An extension spring holds a swinging probe arm at either end of its 80° travel, and 50 posts a year are needed to carry the spring's upper hook on that arm. The post stands square to the arm's front face in a 2 mm through hole in aluminium, 3.7 mm long at its shortest side, and must not come out at the back; the hook, of 0.4 mm wire, sits with its centre 7 mm in front of that face. It pulls sideways with up to 3.2 N and turns a little on the post as the arm swings out and back, about 500 times a shift, in room air and under wipes of isopropyl alcohol.

A light sideways pull on a short stub needs only a stepped pin. It is turned from 303 bar, which cuts cleanly, and passivated. There is no coating for the moving hook to rub through.

The shank measures 2.025 mm over its knurl and is pressed into the 2 mm hole, so no thread or nut is needed. At 3.5 mm long it ends inside the arm. The 2.5 mm body forms a shoulder that lands on the arm's face and sets the hook's distance.

The groove is centred 7 mm from that shoulder, 1.2 mm wide and 1.5 mm across its bottom. That makes it 0.5 mm deep, so the 0.4 mm wire lies wholly below the rim and the 0.9 mm head keeps it on.

Bending is worst where the shank enters the arm: 3.2 × 7 / (π × 2³ / 32) = 29 MPa, against a yield near 240 MPa.

The model, in OpenSCAD:

```openscad
// Spring post. z = 0 is the free end of its head; the shoulder that lands on
// the arm's front face is at z = POST_L, and the shank points up from there.
// POST_GROOVE_AT counts from the shoulder toward the head.

$fn = 96;

GRIP = 0.025;
EDGE = 0.2;
POST_D = 2.5;
POST_L = 8.5;
POST_SHANK_D = 2;  // knurled
POST_SHANK_L = 3.5;
POST_GROOVE_AT = 7;
POST_GROOVE_D = 1.5;
POST_GROOVE_W = 1.2;

neck = POST_GROOVE_AT - POST_GROOVE_W / 2;

module post() {
    r = POST_D / 2;
    groove_r = POST_GROOVE_D / 2;
    shank_r = (POST_SHANK_D + GRIP) / 2;
    groove_top = POST_L - neck;
    top = POST_L + POST_SHANK_L;

    // A round piece along z from 0, with the edges of both ends broken.
    rotate_extrude()
        polygon([
            [0, 0],
            [r - EDGE, 0],
            [r, EDGE],
            [r, groove_top - POST_GROOVE_W],
            [groove_r, groove_top - POST_GROOVE_W],
            [groove_r, groove_top],
            [r, groove_top],
            [r, POST_L],
            [shank_r, POST_L],
            [shank_r, top - EDGE],
            [shank_r - EDGE, top],
            [0, top]
        ]);
}

post();
```
